- Bridges the distance between a reduction gear and the socket that turns a robot vacuum's brush roller.
- Takes drive from a 12-tooth pinion, module 0.6, shifted +0.3, at 16.2 mm centres.
- Passes it to a 24-tooth gear, module 0.6, shifted +0.3, at 19.8 mm centres.
- Turns on a fixed 2 mm steel pin between two boss faces 8.2 mm apart. Measured from the lid's face, the pinion's teeth lie at 0.15 to 5.05 mm and the driven gear's at 0.15 to 4.15 mm. Beyond 5.05 mm, only 6.8 mm of radius is free.
- The driven gear needs 0.04 N m, and 0.2 N m when hair jams the roller. The idler turns at about 740 rpm.
- Greased, closed case; 60,000 a year.

Both centre distances call for 42 teeth. They are shifted by -0.3 to match the two shifted neighbours.

An idler's teeth are bent one way by the driver and the other way by the driven gear, so the load reverses on every turn. In a jam the force is 0.2/0.0072 = 28 N, and 28/(4 x 0.6 x 0.35) = 33 MPa on the full 4 mm width. In normal work it is a fifth of that, which suits acetal.

A hub of 5.6 mm extends the gear to 7.9 mm. It keeps the wheel upright on its pin, holds the teeth at the lid's end, and stays well inside the free radius. Both faces are recessed by 1.05 mm, which leaves a web of 1.9 mm in the middle of the teeth's width. That is as thick as the rim, which measures 1.9 mm from the recess to the tooth roots. A single recess 1.4 mm deep would leave a web of 2.6 mm that joins the rim at the hub's end only, and the moulded rim would shrink to a slight taper. The bore is 2.1 mm.

The part in FreeCAD (millimetres):

```python
"""Idler gear. z = 0 is its toothed end, 0.15 mm from the lid's face; z points away from the lid."""

import math
import FreeCAD as App
import Part
from FreeCAD import Vector

DRAFT = 0.6
STACK_H = 7.9
PIN_BORE = 2.1
SHIFT = 0.3
BACKLASH = 0.1
THIRD = (0.6, 42, 0.8, 3.5)
GEAR_W = 4


def polar(r, angle):
    return Vector(r * math.cos(math.radians(angle)), r * math.sin(math.radians(angle)), 0)


def lean_over(height):
    return height * math.tan(math.radians(DRAFT))


def post(d, root, tip):
    """A drafted boss, d across at its tip."""
    return Part.makeCone(d / 2 + lean_over(tip - root), d / 2, tip - root, Vector(0, 0, root))


def pin(d, z0, z1):
    return Part.makeCylinder(d / 2, z1 - z0, Vector(0, 0, z0))


def teeth(module, count, shift):
    """Involute outline, 20 degrees, with a tooth on +x."""
    alpha, pitch = math.radians(20), module * count / 2
    base, root, tip = pitch * math.cos(alpha), pitch - (1.25 - shift) * module, pitch + (1 + min(shift, 0.25)) * module
    thick = (math.pi / 2 + 2 * shift * math.tan(alpha)) * module - BACKLASH / 2

    def half(r):
        a = math.acos(min(base / r, 1))
        return math.degrees(thick / 2 / pitch + math.tan(alpha) - alpha - math.tan(a) + a)

    def flank(points):
        curve = Part.BSplineCurve()
        curve.interpolate(points)
        return curve.toShape()

    start = max(base, root)
    radii = [start + (tip - start) * k for k in (0, 0.15, 0.4, 0.7, 1)]
    undercut = start - root > 0.05
    foot = root if undercut else start
    edges = []
    for n in range(count):
        a, step = n * 360 / count, 360 / count
        if undercut:
            edges.append(Part.LineSegment(polar(root, a - half(start)), polar(start, a - half(start))).toShape())
        edges.append(flank([polar(r, a - half(r)) for r in radii]))
        edges.append(Part.Arc(*[polar(tip, a + k * half(tip)) for k in (-1, 0, 1)]).toShape())
        edges.append(flank([polar(r, a + half(r)) for r in reversed(radii)]))
        if undercut:
            edges.append(Part.LineSegment(polar(start, a + half(start)), polar(root, a + half(start))).toShape())
        edges.append(Part.LineSegment(polar(foot, a + half(start)), polar(foot, a + step - half(start))).toShape())
    return Part.Face(Part.Wire(edges))


gear = teeth(THIRD[0], THIRD[1], -SHIFT).extrude(Vector(0, 0, GEAR_W))
gear = gear.fuse(post(5.6, GEAR_W - 0.5, STACK_H)).removeSplitter()

# recessed alike in both faces, so that the web meets the middle of the rim
for z0, z1 in ((-1, 1.05), (GEAR_W - 1.05, GEAR_W + 1)):
    gear = gear.cut(pin(2 * 9.8, z0, z1).cut(pin(2 * 3, z0, z1)))
gear = gear.cut(pin(PIN_BORE, -1, STACK_H + 1))

result = gear
Part.show(result)
```
